For the key cylinder of a steering wheel lock: the fixed body in which the plug turns.

- Datum: outer face and axis. Angles count from the side where the key's tall fin stands when locked.
- Seat in the housing: 17.25 mm across, with a ledge 14.5 mm deep. The face should be flush.
- Plug: 7.95 mm, with an 11.5 mm collar turning behind this part.
- Eight radial stacks of 1.9 mm pins: at 0° and 180°, 5 and 8.5 mm deep; at 90° and 270°, 7 and 10.5 mm deep. They are loaded from outside. A cap 2.08 mm across closes each, its outer face 8.5 mm from the axis.
- A 3 mm dowel at 270°, 3.5 mm deep, holds this part. It ends 5.9 mm from the axis and mustn't touch the plug.
- The user must see which side is locked.
- Key torque 1 N m; unsealed; 100,000 a year.

Brass C360 suits this part: it turns and drills cleanly and runs dry against the plug. It is turned from bar to 17.15 mm, for 0.1 mm of play in the seat, and is 14.5 mm long. The 8 mm bore goes right through.

The eight chambers are 2 mm holes drilled through the wall from outside. Each can be loaded from its open end, and its cap is pressed in with 0.08 mm of grip.

The dowel's hole is 3.1 mm across and blind, 3 mm deep. That clears the dowel's end by 0.3 mm and leaves about 1.6 mm of brass in front of the plug.

A 1 mm dot on the face, 5.2 mm from the axis at 30°, marks the locked side. It sits off the 0° line but clearly on that side. The end edges are broken by 0.2 mm.

The part in CadQuery (millimetres):

```python
"""Shell."""

import cadquery as cq

SEAT_D = 17.25
PLAY = 0.1
SHELL_D = SEAT_D - PLAY
SHELL_L = 14.5
SHELL_BORE = 8
DOT_D = 1
DOT_R, DOT_ANGLE = 5.2, 30
DOT_DEPTH = 0.4
RETAINER_DEPTH = 3.5
RETAINER_HOLE = 3  # its depth in the shell: blind, so that the dowel can't reach the plug
EDGE = 0.2  # broken edges
CHAMBER_D = 2
CHAMBER_DEPTHS = (5, 8.5), (7, 10.5)  # opposite rows are alike, so the key comes out at 0 and 180 degrees, and only there
CHAMBERS = [(90 * fin, depth) for fin in range(4) for depth in CHAMBER_DEPTHS[fin % 2]]  # angle, depth
DOWEL_D = 3


def chamber_places(radius):
    """One place a pin stack, at that radius in the cylinder, z pointing outward."""
    return [
        cq.Location((0, 0, 0), (0, 0, 1), angle) * cq.Location((radius, 0, -depth), (0, 1, 0), 90)
        for angle, depth in CHAMBERS
    ]


shell = (
    cq.Workplane("XY")
    .circle(SHELL_D / 2)
    .extrude(-SHELL_L)
    .edges("%CIRCLE")
    .chamfer(EDGE)
    .faces(">Z")
    .workplane()
    .hole(SHELL_BORE)
)

for place in chamber_places(0):
    shell = shell.cut(cq.Workplane(cq.Plane(place)).circle(CHAMBER_D / 2).extrude(SEAT_D))

retainer = (
    cq.Workplane("XZ", origin=(0, RETAINER_HOLE - SHELL_D / 2, -RETAINER_DEPTH))
    .circle((DOWEL_D + PLAY) / 2)
    .extrude(SEAT_D)
)
shell = shell.cut(retainer)

# the dot on the side where the key's tall fin stands when locked
dot = cq.Workplane("XY").polarArray(DOT_R, DOT_ANGLE, 360, 1).circle(DOT_D / 2).extrude(-DOT_DEPTH)
shell = shell.cut(dot)

result = shell
```
